- Covers a small belt-driven slide on a laboratory instrument while its nozzle arm travels through the front.
- Datum: front face of the slide's mounting plate y = 0, forward positive; arm height z = 0; middle of the seat it serves x = 0 (mm).
- Mounting plate: 6 thick behind y = 0, x −119.5 to 208.5, z −29.5 to 45.5. M3 threads in both ends at y = −3, z = −22 and 12.
- The worktop below is at z = −31.5.
- Arm: 35 wide and 13 high where it passes out; its middle travels from x = −81 to 80.
- Two M3 screws hold the arm from the front. On it, outside the box, a screwed clip up to z = 9.2 holds three lines, which come from inside.
- The mechanism reaches y = 32 and z = 44.7. Its rail and block are stainless and sealed.
- A moving head passes over at z = 53. Glass pots begin at y = 45 and stand 3 above the worktop.
- On the right, a strip of the machine's guard stands at x = 214 to 240, y = −6 to −1, from z = −22.5 up. The guard comes off by six M4 screws.
- Steam and acid splashes. It comes off for access to belt and lines.
- 100 a year.

With the mounting plate as the back and the worktop as the bottom, only three walls and a top are missing. One sheet of 1.5 mm 5052 aluminium gives all four: the sides fold back from the front, and the top folds back over them. It is laser-cut, folded and powder coated against acid.

The front stands at y = 34 and the top at z = 47.5. That clears the mechanism inside and leaves 5.5 mm under the passing head. The lower edge meets the worktop. Between the sides there are 328.5 mm. The plate's own width of 328 mm would leave no room for the coating, which takes up to about 0.2 mm on the two sides together; the screws draw the sides in over the rest.

The arm's slot is 218 × 15 mm: 1 mm above and below the arm, to keep the opening low, and at least 10 mm beyond it at both ends of travel. Beside the arm 183 mm of the slot stay open, so steam and some splashes get in. The stainless rail and block bear the steam, but acid can attack even them; rail, block, belt and pulleys are to be checked for damage whenever the box is off.

The screw slots in the sides are open at the rear edge. The four M3 screws can stay loosely in the plate while the box is pushed on or drawn off, so none of them falls among the glassware.

First the machine is unplugged and the moving head is pushed clear of the box. Then two things must come off before the box. The guard's strip stands only about 2 mm from the heads of the right-hand screws, where no key goes in, so the guard is taken off. The arm runs through a closed slot, and the pots stop the box after 11 mm. So the pots are covered, and the arm's line clip and then the arm are unscrewed. The box is drawn 5 mm forward and lifted, and the arm is passed through the slot with its lines.

All edges of the blank are broken by 0.25 mm before folding. If only those over 40 mm long were chosen, the sides' rear edges and the ends of the top would stay sharp, just where hands hold the box. The program leaves out the short edges at the front corners and the screw slots, and the sides' upper edges in the 1.5 mm slit under the top; they are broken with the rest.

The part in build123d (millimetres):

```python
"""Dosing box. Here y runs to the rear, against the brief's: the front stands at y = -34."""

import math
from collections import Counter
from build123d import *

REAR = (0, 1, 0)
RIGHT = (1, 0, 0)


def grid(first, second):
    return [(a, b) for a in first for b in second]


def pair(half, middle=0):
    return (middle - half, middle + half)


def around(spots, offsets):
    return [(a + u, b + v) for a, b in spots for u, v in offsets]


CLEAR = {3: 3.4, 4: 4.5, 5: 5.5, 6: 6.6, 10: 10.5, 16: 16.5, 22: 22.3}
SHEET = 1.5
PLATE = 6
EDGE_BREAK, HAND_WINDOW = 0.25, 60  # size of the edge break; windows get it if their rim is over 60 long
CASTOR_H = 82
CASTOR_PAD_T = 8
TUBE = 40
FRAME_Z = CASTOR_H + CASTOR_PAD_T
FLOOR_Z = FRAME_Z + TUBE
LEDGE = FLOOR_Z + SHEET
RACK_H = 87
DECK = LEDGE + RACK_H
DOSE_BOX, DOSE_SLOT = (-121.25, 210.25, -34, DECK - 250, 47.5), (218, 15)  # left, right, front, foot and top of its box; inside it is 0.5 wider than the plate, for the coating
DOSE_BOX_SPOTS = grid([PLATE / 2], (-22, 12))


def on(way, level, spots, datum=Location(), along=None):
    """Places on the face that looks toward way and lies at level; spots are (x, y), (x, z) or (y, z)."""
    k = [abs(v) for v in way].index(1)
    return [datum * Plane((*s[:k], level, *s[k:]), along or (REAR if k == 0 else RIGHT), way).location for s in spots]


def flat(z):
    return Plane.XY.offset(z)


def front(y):
    return Plane.XZ.offset(-y)


def side(x):
    return Plane.YZ.offset(x)


def outline(points):
    """A closed sketch through corners (u, v), or (u, v, radius) where they are rounded."""
    corners = []
    for a, b, c in zip(points[-1:] + points[:-1], points, points[1:] + points[:1]):
        p, radius = Vector(*b[:2]), b[2] if len(b) > 2 else 0
        u, v = (Vector(*a[:2]) - p).normalized(), (Vector(*c[:2]) - p).normalized()
        half = math.acos(u.dot(v)) / 2
        reach = radius / math.tan(half)
        corners.append((p + u * reach, p + (u + v).normalized() * (radius / math.sin(half) - radius), p + v * reach) if radius else (p,))
    edges = []
    for this, following in zip(corners, corners[1:] + corners[:1]):
        edges += [Edge.make_three_point_arc(*this)] if len(this) == 3 else []
        edges += [Edge.make_line(this[-1], following[0])] if (this[-1] - following[0]).length > 1e-6 else []
    face = Face(Wire(edges))
    return face if face.normal_at().Z > 0 else -face


def oblong(u0, u1, v0, v1, radius=0):
    return outline([(u0, v0, radius), (u1, v0, radius), (u1, v1, radius), (u0, v1, radius)])


def folded(points, t):
    """The section of bent sheet: points run along one face, and the metal lies to their left."""
    line = [Vector(*p) for p in points]
    lefts = [Vector(0, 0, 1).cross(b - a).normalized() for a, b in zip(line, line[1:])]
    near, far = [], []
    for k, p in enumerate(line):
        a, b = lefts[max(k - 1, 0)], lefts[min(k, len(lefts) - 1)]
        q, turn = p + (a + b) * (t / (1 + a.dot(b))), a.cross(b).Z
        radii = (0, 0) if abs(turn) < 1e-9 else (2 * t, t) if turn > 0 else (t, 2 * t)
        near.append((p.X, p.Y, radii[0]))
        far.append((q.X, q.Y, radii[1]))
    return outline(near + far[::-1])


def break_edges(sheet, t, size, only=lambda edge: True):
    """Chamfers a sheet's outline and windows on both faces; small holes stay sharp, and so do all edges that the filter "only" leaves out. Size 0 leaves it as the laser cuts it."""
    if size:
        bend = lambda face: face.geom_type == GeomType.CYLINDER and any(edge.length > 2 * t for edge in face.edges().filter_by(GeomType.LINE))
        skins = [face for face in sheet.faces() if bend(face) or 2 * face.area > t * sum(edge.length for edge in face.edges())]
        rims = Counter(edge for face in skins for wire in (face.outer_wire(), *(w for w in face.inner_wires() if w.length > HAND_WINDOW)) for edge in wire.edges())
        chamfer([edge for edge, count in rims.items() if count == 1 and only(edge)], size)


def block(x0, x1, y0, y1, z0, z1, mode=Mode.ADD):
    with Locations(((x0 + x1) / 2, (y0 + y1) / 2, (z0 + z1) / 2)):
        Box(abs(x1 - x0), abs(y1 - y0), abs(z1 - z0), mode=mode)


def slots(way, level, spots, length, width, depth, along=None):
    slot = oblong(-length / 2, length / 2, -width / 2, width / 2, width / 2)
    extrude([place * slot for place in on(way, level, spots, along=along)], -depth, mode=Mode.SUBTRACT)


def shifted(spots, du, dv):
    return around(spots, [(du, dv)])


edge_break = EDGE_BREAK

left, right, near, foot, top = DOSE_BOX
bend = 2 * SHEET
with BuildPart() as box:
    extrude(flat(foot) * folded([(left, PLATE), (left, near), (right, near), (right, PLATE)], SHEET), top - bend - foot)
    extrude(side(left + bend) * folded([(PLATE, top), (near, top), (near, top - bend)], SHEET), right - left - 2 * bend)
    block(left, right, near + bend + 1, PLATE, top - SHEET, top)
    extrude(front(near) * oblong(*pair(DOSE_SLOT[0] / 2), *pair(DOSE_SLOT[1] / 2), 1), -SHEET, mode=Mode.SUBTRACT)
    slots(RIGHT, right, shifted(DOSE_BOX_SPOTS, 3, 0), 6 + CLEAR[3], CLEAR[3], right - left)
    # Short edges, and the sides' upper edges in the slit under the top, are broken on the blank too, but not drawn
    break_edges(box, SHEET, edge_break, only=lambda edge: edge.length > 2 * bend and abs(edge.center().Z - (top - bend)) > 1)

result = box.part
```
